- Carries the alternator's end of an engine and alternator that are bolted together, on two rubber mounts.
- Datum is the shaft's axis. The alternator's housing is a steel barrel, 500 mm outside and 620 mm long.
- The mounts' top faces lie 280 mm below the axis. Their M16 studs point up, 330 mm to each side. Each face is 60 mm across, and its nut is tightened from above.
- An earth terminal, 30 mm across, needs a flat upright face 250 mm to the side and 230 mm below the axis.
- Load: about 55% of 1,340 kg, doubled when the set is dropped on its skid. That is 7.2 kN on each mount. The drive's torque stays within the bolted unit.
- Under a canopy, warm, with steady vibration.
- 400 a year.

What is asked is a bridge from a round barrel to two flat mounts. I fold it from one 8 mm plate of S235 as a channel that opens upward, 150 mm wide and 770 mm long. It is welded to the barrel and painted with it.

- **Two upright sides:** both are cut to the barrel's 500 mm round, so the barrel is held along two arcs 142 mm apart and cannot rock.
- **Floor:** it passes under the barrel in one piece and ties both mounts together. Two 17.5 mm holes take the studs, and the open top lets a socket reach the nuts.
- **Sloped ends:** toward the mounts the bending fades, so from 250 mm out the sides fall from 150 to 50 mm.
- **Stress:** the floor works hardest. From the mount's face to each side there are 37 mm, so half of 7.2 kN gives 0.13 kN m. On some 110 mm of 8 mm plate that is about 115 MPa, against 235. The channel's height comes from the shaft's position.

The part in build123d (millimetres):

```python
"""Alternator foot."""

import math
from functools import cache
from build123d import *

CLEAR = {4: 4.5, 5: 5.5, 6: 6.6, 8: 9, 10: 11, 12: 13.5, 16: 17.5}
X, Y, Z = Vector(1, 0, 0), Vector(0, 1, 0), Vector(0, 0, 1)
BOTH = (1, -1)
MOUNT_X = 330
FOOT_DROP = 280
BARREL_D = 500
CUT = Mode.SUBTRACT


def outline(*points):
    """A face through (u, v) points; (u, v, radius) rounds that corner."""
    spots, corners, edges = [Vector(*p[:2]) for p in points], [], []
    for k, (point, spot) in enumerate(zip(points, spots)):
        if len(point) < 3 or not point[2]:
            corners.append([spot])
            continue
        back, on = ((spots[(k + step) % len(spots)] - spot).normalized() for step in (-1, 1))
        half, r = math.acos(back.dot(on)) / 2, point[2]
        corners.append([spot + back * (r / math.tan(half)), spot + (back + on).normalized() * (r / math.sin(half) - r), spot + on * (r / math.tan(half))])
    for here, following in zip(corners, corners[1:] + corners[:1]):
        if len(here) == 3:
            edges.append(Edge.make_three_point_arc(*here))
        if (following[0] - here[-1]).length > 1e-6:
            edges.append(Edge.make_line(here[-1], following[0]))
    return [Face(Wire(edges))]


def bent(points, t, r=None):
    """The section of a folded sheet, inside radius r. The points run along one face; the metal lies to their left."""
    spots, r = [Vector(*p) for p in points], r or (t if t < 6 else math.ceil(1.2 * t))
    lefts = [Z.cross((b - a).normalized()) for a, b in zip(spots, spots[1:])]
    near, far = [], []
    for spot, a, b in zip(spots, lefts[:1] + lefts, lefts + lefts[-1:]):
        turn, other = a.cross(b).Z, spot + (a + b) * (t / (1 + a.dot(b)))
        radii = (0, 0) if abs(turn) < 1e-9 else (r + t, r) if turn > 0 else (r, r + t)
        near.append((spot.X, spot.Y, radii[0]))
        far.append((other.X, other.Y, radii[1]))
    return outline(*near, *reversed(far))


def discs(d, centres=((0, 0),)):
    return [Face(Wire.make_circle(d / 2, Plane((u, v, 0)))) for u, v in centres]


def pad(sketch, axis, start, end, mode=Mode.ADD, at=Location(), draft=0):
    """Extrudes a sketch along X, Y or Z from start to end; at places the feature."""
    plane = Plane.YZ if axis == X else Plane.XZ if axis == Y else Plane.XY
    place = at * Pos(axis * start) * plane.location
    faces, way = [face.moved(place) for face in sketch], way_in(at, axis) * math.copysign(1, end - start)
    if draft:
        faces = [face if face.normal_at().dot(way) > 0 else -face for face in faces]
    extrude(faces, amount=abs(end - start), dir=way, taper=draft, mode=mode)


def holes(d, centres, axis, start, end, at=Location()):
    pad(discs(d, centres), axis, start, end, CUT, at)


def point_in(frame, point):
    return (frame * Pos(Vector(point))).position


def way_in(frame, way):
    return point_in(frame, way) - frame.position


@cache
def make_alternator_foot():
    with BuildPart() as foot:
        pad(bent([(-75, -130), (-75, -FOOT_DROP), (75, -FOOT_DROP), (75, -130)], 8), X, -MOUNT_X - 55, MOUNT_X + 55)
        holes(BARREL_D, [(0, 0)], Y, -75, 75)
        for s in BOTH:
            pad(outline((s * 250, -130), (s * (MOUNT_X + 55), -230), (s * (MOUNT_X + 55), -130)), Y, -75, 75, CUT)
        holes(CLEAR[16], [(s * MOUNT_X, 0) for s in BOTH], Z, -FOOT_DROP, 8 - FOOT_DROP)
    return foot.part


result = make_alternator_foot()
```
